Please design the cap that keeps a small valve together and sets its spring load. It has to come off for service with an ordinary spanner.

Measure from the flow axis towards the lever. The stainless body has a flat face, 16 mm wide, at 8 mm. From it stands a bonnet with an M15 x 1 thread between 9.5 and 14 mm. Inside, a 6 mm shaft turns. The shaft carries a lug that sweeps a 6.85 mm radius up to 13.6 mm, where a wave spring of 10 x 7 mm rests. The spring must be 2.6 mm high when fitted, and then pushes with 50 N.

The lever's back is at 18.1 mm and may come 0.8 mm nearer with wear. A pipe passes 13 mm below the shaft's axis, and the nut must turn clear of it. Another, 12 mm above, is taken off before service. Splashes of water and ethanol, and steam at 121 °C in the autoclave. 3,000 a year.

Spring height is what matters, so the nut tightens metal to metal on the body's face at 8 mm. Its inner floor is then at 16.2 mm and a new valve's spring stands 2.6 mm high, however hard the nut is tightened.

It is turned from 18 mm hexagon bar in 316, which gives the spanner flats without milling. The corners reach 10.4 mm, inside the 13 mm to the pipe. Both ends are turned round to 17.5 mm, leaving the hexagon between them.

The M15 x 1 thread runs from the seating face to 14.7 mm. A 15.2 mm relief beyond it lets the threading tool run out and leaves a flat floor for the spring. The lug passes just inside the thread.

The floor is 1.1 mm thick with a 6.2 mm hole for the shaft. The nut ends at 17.3 mm, which keeps the full 0.8 mm behind the lever.

The model, in CadQuery:

```python
"""Bonnet nut."""

import math

import cadquery as cq

EDGE = 0.5
HEX_RUN, HEX_DROP = 2, 1  # the cone that takes the corners off a hexagon
BLOCK_W = 16
BONNET_D = 15
RELIEF_L = 1.5
JOURNAL_TO = 13.6
SPRING_H = 2.6
NUT_AF, NUT_FROM, HEX_FROM, HEX_TO, NUT_END, NUT_ROUND = 18, BLOCK_W / 2, 9.5, 14, 17.3, 17.5
NUT_HOLE, NUT_RELIEF, NUT_FLOOR = 6.2, 15.2, JOURNAL_TO + SPRING_H  # the nut seats on the body's face at 4 N m, with the pipe above taken off


def hex_cone(r, face, way):
    return [(r, face), (r + HEX_RUN, face + way * HEX_DROP)]


rim, r, relief = NUT_ROUND / 2, BONNET_D / 2, NUT_RELIEF / 2
hexagon = cq.Workplane("XY").polygon(6, NUT_AF / math.cos(math.pi / 6)).extrude(NUT_END)
nut = (
    cq.Workplane("XZ")
    .polyline([(r, NUT_FROM), (rim, NUT_FROM), *hex_cone(rim, HEX_FROM, 1), *hex_cone(rim, HEX_TO, -1)[::-1],
               (rim, NUT_END - EDGE), (rim - EDGE, NUT_END), (NUT_HOLE / 2, NUT_END), (NUT_HOLE / 2, NUT_FLOOR),
               (relief, NUT_FLOOR), (relief, NUT_FLOOR - RELIEF_L), (r, NUT_FLOOR - RELIEF_L)])
    .close()
    .revolve(360, (0, 0, 0), (0, 1, 0))
    .intersect(hexagon)
)

result = nut
```
